- Top half of a toy quadcopter's body; carries arms and electronics. Datum: body centre at arm-axis height; x aft, z up, mm.
- Arms: 8 × 8 tubes, 0.5 wall, at 45°, 135°, 225°, 315°, from radius 41; vertical 4.4 hole at radius 45. Each lifts 2.6 N at radius 183. Wires inside, up to 1.3 thick.
- Lower half: meets at z −4. Screws at radius 45, and 6.1 beside each arm at radius 76.6 (front), 62.6 (rear).
- Board: 64 × 42, underside z 2; shoulder screws at x −31.5 and 25.5, y ±17.5, stopping at z 0.1.
- Battery tray below: top z −4.3, y ±19.6; power leads rise ahead of the board.
- Canopy: 1.2 thick; rim z 10 from x −50 to 48, falling towards both ends; half widths 35, 29, 23.5 at x −30, 15, 45 (z −4). Screws: x −76, y 0; x 60, y ±8.
- Lamps: 5 mm, x −47, y ±18, base z 13.
- Two trim tabs, 16 × 7.5, on the flanks.
- 20,000 yearly.

Everything here meets in one shell, so I make it a single ABS injection moulding with 1.3 mm walls, parted at z −4. The arm channels open downward and form without slides. They are 8.15 mm wide at the top for the 8 mm tubes.

Sockets reach out to radius 98 in front and 87 behind. At the rear tip the arm's moment is 2.6 N × 96 mm = 250 N mm, shared with the lower half.

A hollow 4.1 mm peg enters each tube's hole. It leaves about 1.4 mm to the tube's inner wall on each side, so a 1.3 mm wire passes without touching the screw.

A bridge 1.3 mm thick roofs the battery bay, 0.3 mm above the tray, and carries four standoffs for the board. Eight lugs, 2.5 mm high, follow the inside of the canopy and locate it. An opening in front of the board lets the power leads through.

CAD program (FreeCAD, mm):

```python
"""Upper frame."""

import math
import FreeCAD as App
import Part
from FreeCAD import Vector

ARMS = {"rear right": (45, -1, 129), "front right": (135, 1, 41), "front left": (225, -1, 165), "rear left": (315, 1, 49)}  # bearing, hand, blade angle
SEAM = -4  # frames and pods part at the underside of the tubes
WALL = 1.3
CORNER, ROOT = 0.65, 0.4  # radii inside the mouldings: between walls, and at the roots of ribs and bosses
LIP_PLAY = 0.12
DRAFT, PIN_DRAFT = math.tan(math.radians(0.8)), math.tan(math.radians(0.6))
SHUT_OFF = math.tan(math.radians(4))  # the lean of a face along which the halves of a mould shut on each other
PILOT = 1.6
CLEAR = 2.3
BOSS = 4.2
TUBE = 8
TUBE_SEAT = 8.15
ARM_START = 41
ARM_SCREW = 45
CLAMP_BACK, CLAMP_SIDE = 3.4, 6.1  # two screws beside each tube, behind its socket's step
PEG = 4.1
PEG_BORE = 2.05
CANOPY_ROWS = [(-91, 2.5, 4, 1.8), (-82, 13, 11, 1.8), (-70, 23, 20, 1.9), (-60, 29, 30, 2), (-48, 33, 37.5, 2.1), (-30, 35, 41.5, 2.2),
               (-10, 33.5, 41, 2.2), (15, 29, 36.5, 2.3), (45, 23.5, 25.5, 2.4), (66, 18, 15.5, 2.6), (76, 14, 10, 2.8)]
CANOPY_WALL = 1.2
DECK = 10
RIM_LINE = [(-100, -0.5), (-50, DECK), (48, DECK), (84, 4)]  # where the canopy meets the deck
CANOPY_LUGS, LUG_HEIGHT = (-40, -12, 12, 40), 2.5  # on the deck, inside the canopy's rim
NOSE_SCREW, NOSE_SEAT = -76, 2.4
TAIL_SCREWS, TAIL_SEAT, TAIL_PAD = [(60, -8), (60, 8)], 5.5, 8.6
HULL = [(-91.5, 2), (-82, 11.2), (-70, 21), (-58, 28.5), (-44, 33), (-25, 34.5), (-5, 32), (48, 22.5)]
HULL_DRAFT = 0.3
STERN = 48
SOCKET_TIP, SOCKET_STEP = {"front": 98, "rear": 87}, {"front": 80, "rear": 66}
SOCKET_WAIST, SOCKET_NECK = (51, 14.5), 8.4  # radius and half width; half width at the step
SIDE_POD = [(SEAM, 16, 42.5), (7.5, 12, 37), (9.7, 11.5, 31)]  # z, half length, half width
LOUVRES, LOUVRE = (33, 35.2), (9, 1)
TAB_FOOT = 16
TAB_TOP = 13
TAB_HEIGHT = 7.5
TAB_UP = 6
TAB_RECESS = 0.35
WELL = (-36, 30, 23)  # the board's well, at its floor
HATCH = (-67.5, -41, 11)  # opening in the deck for the power socket and the leads of the nose
EYE_LAMP, EYE_LAMP_SEAT = (-47, 18), 13
BOARD_HALF = 21
BOARD_HOLES = [(x, y) for x in (-31.5, 25.5) for y in (-17.5, 17.5)]
STANDOFF, STANDOFF_TOP = 5.4, 0.1

X, Y, Z = Vector(1, 0, 0), Vector(0, 1, 0), Vector(0, 0, 1)


def clean(shape):
    """The shape with faces and edges that share their geometry merged."""
    tool = Part.ShapeUpgrade.UnifySameDomain(shape, True, True, True)
    tool.build()
    return tool.shape()


def joined(body, *others):
    return clean(body.fuse(list(others)))


def less(body, *others):
    return clean(body.cut(list(others)))


def shared(body, other):
    return clean(body.common(other))


def closed_wire(points, radius=0, rounded_at=()):
    """A polygon; a radius rounds the corners that have the given indices."""
    points = [Vector(*point) for point in points]
    bends = []
    for k, here in enumerate(points):
        if radius and k in rounded_at:
            a = (here - points[k - 1]).normalize()
            b = (points[(k + 1) % len(points)] - here).normalize()
            half = a.getAngle(b) / 2
            reach = radius * math.tan(half)
            inward = (b - a).normalize()
            bends.append((here - a * reach, here + inward * (radius / math.cos(half) - radius), here + b * reach))
        else:
            bends.append((here,))
    edges = []
    for bend, following in zip(bends, bends[1:] + bends[:1]):
        if len(bend) == 3:
            edges.append(Part.Arc(*bend).toShape())
        edges.append(Part.LineSegment(bend[-1], following[0]).toShape())
    return Part.Wire(edges)


def whole(half):
    """A symmetric outline, anticlockwise, from its half on the +y side."""
    return [(x, -y) for x, y in half] + [(x, y) for x, y in reversed(half)]


def shrunk(points, by):
    """An anticlockwise outline with each side moved inward."""
    moved = []
    for before, here, after in zip(points[-1:] + points[:-1], points, points[1:] + points[:1]):
        before, here, after = (Vector(x, y, 0) for x, y in (before, here, after))
        a, b = (Z.cross(way.normalize()) for way in (here - before, after - here))
        corner = here + (a + b) * (by / (1 + a.dot(b)))
        moved.append((corner.x, corner.y))
    return moved


def oblong(x0, x1, half):
    return [(x0, -half), (x1, -half), (x1, half), (x0, half)]


def stacked(*levels, radius=0):
    """A faceted solid through (z, outline) levels; a radius rounds the corners of each."""
    wires = [closed_wire([(x, y, z) for x, y in outline], radius, range(len(outline))) for z, outline in levels]
    return Part.makeLoft(wires, True, True)


def block(x0, x1, y0, y1, z0, z1):
    return Part.makeBox(x1 - x0, y1 - y0, z1 - z0, Vector(x0, y0, z0))


def rib(outline, root, tip):
    """A drafted prism that has the outline at its tip."""
    return stacked((root, shrunk(outline, -DRAFT * abs(tip - root))), (tip, outline))


def pin(at, z0, z1, d):
    return Part.makeCylinder(d / 2, abs(z1 - z0), Vector(*at, min(z0, z1)))


def post(at, root, tip, d):
    """A drafted round that is d across at its tip."""
    length = abs(tip - root)
    return Part.makeCone(d / 2 + DRAFT * length, d / 2, length, Vector(*at, root), Vector(0, 0, tip - root))


def cored(at, mouth, end, d):
    """A moulded hole that is d across at half its depth."""
    depth = abs(end - mouth)
    return Part.makeCone(d / 2 + PIN_DRAFT * depth / 2, d / 2 - PIN_DRAFT * depth / 2, depth, Vector(*at, mouth), Vector(0, 0, end - mouth))


def turned(profile, at=(0, 0)):
    """A solid of revolution about z from (radius, z) points."""
    face = Part.Face(closed_wire([(r, 0, z) for r, z in profile]))
    return face.revolve(Vector(0, 0, 0), Z, 360).translated(Vector(*at, 0))


def along(edge, t):
    """The edge's parameter at a fraction of its range."""
    return edge.FirstParameter + (edge.LastParameter - edge.FirstParameter) * t


def corners(shape, way):
    """The edges at which two faces meet steeply: in a hollow (way 1) or on a ridge (way -1)."""
    normals, found = {}, []
    for face in shape.Faces:
        surface = face.Surface
        for edge in face.Edges:
            if edge.Degenerated:
                continue
            middle = along(edge, 0.5)
            normal = face.normalAt(*surface.parameter(edge.valueAt(middle)))
            tangent = edge.tangentAt(middle) * (-1 if edge.Orientation == "Reversed" else 1)
            if way * normal.cross(normals.setdefault(edge.hashCode(), normal)).dot(tangent) < -0.45:
                found.append(edge)
    return found


def inside_corners(shape, *levels):
    """All of them, or those that lie level at one of the given heights."""
    return [edge for edge in corners(shape, 1) if not levels or any(lies_at(edge, z) for z in levels)]


def parallel_to(edge, axis):
    """Tells the edges that run along an axis."""
    return abs(edge.tangentAt(along(edge, 0.5)).dot(axis)) > 0.99


def rounded(room, mouth, radius=CORNER):
    """A room whose edges are rounded, but for those of its open face at the height of its mouth."""
    return room.makeFillet(radius, [edge for edge in corners(room, -1) if not lies_at(edge, mouth)])


def footed(feature, floor, radius=ROOT):
    """A rib or boss with its root blended into a patch of the floor or ceiling that it starts from."""
    box = feature.BoundBox
    low = floor - 0.3 * (box.Center.z > floor)
    body = joined(feature, block(box.XMin - 1, box.XMax + 1, box.YMin - 1, box.YMax + 1, low, low + 0.3))
    return body.makeFillet(radius, inside_corners(body, floor))


def lies_at(edge, z):
    return all(abs(edge.valueAt(along(edge, t)).z - z) < 0.001 for t in (0, 0.5, 1))


def row_at(rows, x):
    """The row at x, on smooth curves through the given rows that never overshoot them."""
    rates = [[(v - u) / (b[0] - a[0]) for u, v in zip(a, b)] for a, b in zip(rows, rows[1:])]
    slopes = [rates[0], *([2 * p * q / (p + q) if p * q > 0 else 0 for p, q in zip(a, b)] for a, b in zip(rates, rates[1:])), rates[-1]]
    k = max(sum(row[0] <= x for row in rows[:-1]) - 1, 0)
    h = rows[k + 1][0] - rows[k][0]
    t = (x - rows[k][0]) / h
    return [(1 + 2 * t) * (1 - t) ** 2 * a + t * (1 - t) ** 2 * h * p + t * t * (3 - 2 * t) * b + t * t * (t - 1) * h * q
            for a, b, p, q in zip(rows[k], rows[k + 1], slopes[k], slopes[k + 1])]


def inset_row(rows, x, inset, sizes):
    """The row at x with the given sizes moved inward, square to the skin."""
    row, ahead = row_at(rows, x), row_at(rows, x + 0.01)
    return [v - inset * math.hypot(1, (w - v) / 0.01) * (k in sizes) for k, (v, w) in enumerate(zip(row, ahead))]


def steps(start, end, count):
    return [start + (end - start) * k / count for k in range(count + 1)]


def socket_top(rows, inset=0, foot=SEAM, radius=0):
    """The upper part of a faceted tube socket along x, from rows of x, half width at the seam, height of the shoulder, half width on top, top; a radius rounds the edges of its top."""
    wires = []
    for x, half, shoulder, flat, top in rows:
        side = [(half + DRAFT * (SEAM - foot) - inset, foot), (half - DRAFT * (shoulder - SEAM) - inset, shoulder - inset / 2), (flat - inset / 2, top - inset)]
        wires.append(closed_wire([(x, -y, z) for y, z in side] + [(x, y, z) for y, z in reversed(side)], radius, (2, 3)))
    return Part.makeLoft(wires, True, True)


def tube_channel(x0, x1):
    """The room for an arm tube, open downward."""
    room = rib(oblong(x0, x1, TUBE_SEAT / 2), SEAM - 1, TUBE / 2)
    return room.makeFillet(CORNER, [edge for edge in room.Edges if lies_at(edge, TUBE / 2) and parallel_to(edge, X)])


def tube_peg(at, root, tip):
    """A hollow peg through an arm tube; its chamfered nose parts the wires."""
    way, r, bore = math.copysign(1, tip - root), PEG / 2, PEG_BORE / 2
    lean = PIN_DRAFT * abs(tip - root)
    return turned([(bore, root), (r + lean, root), (r, tip - 0.3 * way), (r - 0.3, tip), (bore + lean, tip)], at)


def below_rim(drop=0):
    """All that lies under the line where the canopy meets the deck."""
    line = [(x, z - drop) for x, z in [(-140, RIM_LINE[0][1]), *RIM_LINE, (130, RIM_LINE[-1][1])]]
    return Part.Face(closed_wire([(x, -90, z) for x, z in [*line, (130, -60), (-140, -60)]])).extrude(Vector(0, 180, 0))


def canopy_skin(inset=0):
    """The canopy's body, carried down to the frames' seam."""
    nose, tail = CANOPY_ROWS[0][0] + 3 * max(inset, 0), CANOPY_ROWS[-1][0] - max(inset, 0)
    sections = []
    for t in steps(0, 1, 24):
        x, half, top, n = inset_row(CANOPY_ROWS, nose + (tail - nose) * t * (1 + 2 * t) / 3, inset, (1, 2))
        points = []
        for angle in steps(0, math.pi, 12):
            c, s = math.cos(angle), abs(math.sin(angle))
            reach = (abs(c) ** n + s ** n) ** (-1 / n)
            points.append(Vector(x, half * c * reach, SEAM + (top - SEAM) * s * reach))
        curve = Part.BSplineCurve()
        curve.interpolate(Points=points, Parameters=[float(k) for k in range(13)])
        sections.append(Part.Wire([curve.toShape(), Part.LineSegment(points[-1], points[0]).toShape()]))
    return Part.makeLoft(sections, True, False, False, 8)


def on_arm(name, shape):
    return shape.rotated(Vector(0, 0, 0), Z, ARMS[name][0])


def socket_sizes(name):
    end = name.split()[0]
    return SOCKET_STEP[end], SOCKET_TIP[end]


def clamp_screws(name):
    return [(socket_sizes(name)[0] - CLAMP_BACK, side * CLAMP_SIDE) for side in (-1, 1)]


def side_pod(inset, foot, radius):
    (_, length, width), *higher = SIDE_POD
    return stacked((foot, oblong(inset - length, length - inset, width - 1.1 * inset + 0.48 * (SEAM - foot))),
                   *((z - inset * k, oblong(inset - x, x - inset, y - inset * (1.6 - k))) for k, (z, x, y) in zip((0.7, 1), higher)), radius=radius)


def tab_place(side):
    """The middle of a side pod's slanted face, z pointing out of it."""
    (z0, _, y0), (z1, _, y1), _ = SIDE_POD
    up = Vector(0, side * (y1 - y0), z1 - z0).normalize()
    across = Vector(-side, 0, 0)
    return App.Placement(Vector(0, side * y0, z0) + up * TAB_UP, App.Rotation(across, up, across.cross(up), "XYZ"))


def tab_outline():
    return [(-TAB_FOOT / 2, -TAB_HEIGHT / 2), (TAB_FOOT / 2, -TAB_HEIGHT / 2), (TAB_TOP / 2, TAB_HEIGHT / 2), (-TAB_TOP / 2, TAB_HEIGHT / 2)]


def upper_shapes(inset, radius=0):
    """The upper frame's hull and side pods, and the root and the nose of each arm's socket."""
    foot = SEAM - bool(inset)
    hull = shared(stacked((foot, shrunk(whole(HULL), inset - HULL_DRAFT)), (DECK + 1, shrunk(whole(HULL), inset))), below_rim(inset))
    roots, noses = [], []
    for name in ARMS:
        step, tip = socket_sizes(name)
        root = [(28 - 3 * inset, 19.5, 4, 17, DECK), (*SOCKET_WAIST, 4, 11, DECK), (step - inset, SOCKET_NECK, 3.8, 6.2, 7.2)]
        nose = [(step - 3, 7.9, 3.6, 5.5, 6.5), (tip, 5.4, 3.6, 4, 5.4)]
        if inset:
            nose[1] = row_at(nose, step + 7)
        roots.append(on_arm(name, socket_top(root, inset, foot, radius)))
        noses.append(on_arm(name, socket_top(nose, inset, foot)))
    return hull, side_pod(inset, foot, radius), roots, noses


def upper_skin(inset=0):
    """The upper frame's body; with an inset, a surface inside its walls that is open downward."""
    skin, pods, roots, noses = upper_shapes(inset)
    for shape in (pods, *roots, *noses):
        skin = joined(skin, shape)
    return skin


def upper_room():
    hull, pods, roots, noses = upper_shapes(WALL, CORNER)
    room = joined(pods, *roots)
    for shape in (hull, *noses):
        room = joined(room, rounded(shape, SEAM - 1))
    return room


def board_well(grow=0):
    """The well of the flight board, open above and at the sides."""
    x0, x1, half = WELL
    floor, lean = SEAM + WALL - grow, SHUT_OFF * (DECK + 1 - SEAM - WALL + grow)
    return stacked((floor, oblong(x0 - grow, x1 + grow, half)), (DECK + 1, oblong(x0 - grow - lean, x1 + grow + lean, half + 0.2)))


def canopy_lug(x):
    """A lug on the deck that follows the inside of the canopy's wall."""
    _, half, top, n = inset_row(CANOPY_ROWS, x, CANOPY_WALL + 2 * LIP_PLAY, (1, 2))
    levels = [(z, half * (1 - ((z - SEAM) / (top - SEAM)) ** n) ** (1 / n)) for z in (DECK - 0.5, DECK + LUG_HEIGHT)]
    return stacked(*((z, [(x - t, levels[0][1] - 2.5 - t), (x + t, levels[0][1] - 2.5 - t), (x + t, y), (x - t, y)]) for (z, y), t in zip(levels, (0.6, 0.5))))


tail = shared(canopy_skin(0.1), shared(below_rim(), block(STERN - 1, 90, -30, 30, 0, 20)))
tail = less(tail, below_rim(WALL))

well = board_well()
well = well.makeFillet(CORNER, [edge for edge in well.Edges if lies_at(edge, SEAM + WALL) and parallel_to(edge, Y)])

frame = joined(upper_skin(), tail)
frame = frame.makeFillet(CORNER, [edge for edge in inside_corners(frame) if parallel_to(edge, Y) and abs(edge.CenterOfMass.x - STERN) <= 0.5])
frame = less(frame, upper_room())

# A bridge roofs the battery bay and carries the board
frame = joined(frame, shared(board_well(WALL), rib(oblong(-50, 50, BOARD_HALF - 0.5), DECK - 0.5, SEAM)))
frame = frame.makeFillet(CORNER, [edge for edge in inside_corners(frame, DECK - WALL) if parallel_to(edge, Y)])
frame = less(frame, well, rib(oblong(*HATCH), SEAM, DECK + 1))
frame = joined(frame, *[post(at, SEAM + 1, STANDOFF_TOP, STANDOFF) for at in BOARD_HOLES])
frame = frame.makeFillet(ROOT, inside_corners(frame, SEAM + WALL))
frame = less(frame, *[cored(at, STANDOFF_TOP, SEAM, PILOT) for at in BOARD_HOLES])

# Tube seats, each with a peg and boss for its cross screw and bosses for two clamp screws
seat = joined(rib(oblong(ARM_SCREW - 0.5, ARM_SCREW + 0.5, 7), DECK - WALL, SEAM + 1), post((ARM_SCREW, 0), DECK - WALL, TUBE / 2, BOSS))
seat = footed(seat, DECK - WALL)
frame = joined(frame, *[on_arm(name, seat) for name in ARMS])
clamps = [(name, at) for name in ARMS for at in clamp_screws(name)]
inner_skin = upper_skin(WALL / 2)
frame = joined(frame, *[shared(on_arm(name, post(at, DECK, SEAM, BOSS)), inner_skin) for name, at in clamps])
frame = less(frame, *[on_arm(name, cored(at, SEAM, 3.2, PILOT)) for name, at in clamps])
frame = less(frame, *[on_arm(name, tube_channel(ARM_START - 1, socket_sizes(name)[1] + 1)) for name in ARMS])
frame = joined(frame, *[on_arm(name, tube_peg((ARM_SCREW, 0), TUBE / 2, SEAM + 0.2)) for name in ARMS])
frame = less(frame, *[on_arm(name, cored((ARM_SCREW, 0), TUBE / 2 - 0.1, DECK - 0.9, PILOT)) for name in ARMS])

# Lugs and screw seats of the canopy, and seats of the eye lamps
lugs = [canopy_lug(x) for x in CANOPY_LUGS]
frame = joined(frame, *lugs, *[lug.mirror(Vector(0, 0, 0), Y) for lug in lugs])
frame = joined(frame, shared(post((NOSE_SCREW, 0), DECK, NOSE_SEAT - WALL, BOSS + 2.6), below_rim(WALL / 2)))
frame = joined(frame, post((NOSE_SCREW, 0), NOSE_SEAT, SEAM, BOSS + 0.4))
frame = less(frame, post((NOSE_SCREW, 0), DECK, NOSE_SEAT, BOSS + 0.3))
frame = joined(frame, *[pin(at, TAIL_SEAT, TAIL_PAD, BOSS + 0.6) for at in TAIL_SCREWS])
frame = less(frame, cored((NOSE_SCREW, 0), SEAM, NOSE_SEAT, CLEAR), *[pin(at, SEAM, DECK, CLEAR) for at in TAIL_SCREWS])
for side in (-1, 1):
    lamp = (EYE_LAMP[0], side * EYE_LAMP[1])
    frame = joined(frame, post(lamp, DECK - 1, EYE_LAMP_SEAT, 6.2))
    frame = less(frame, post(lamp, 0, EYE_LAMP_SEAT + 1, 3.6))
    # Louvres, and the recess of the side tab
    frame = less(frame, *[block(-LOUVRE[0] / 2, LOUVRE[0] / 2, side * y - LOUVRE[1] / 2, side * y + LOUVRE[1] / 2, 5, DECK + 1) for y in LOUVRES])
    recess = stacked((-TAB_RECESS, shrunk(tab_outline(), -0.2)), (0.2, shrunk(tab_outline(), -1.2)))
    frame = less(frame, recess.transformed(tab_place(side).toMatrix()))

result = frame
Part.show(result)
```
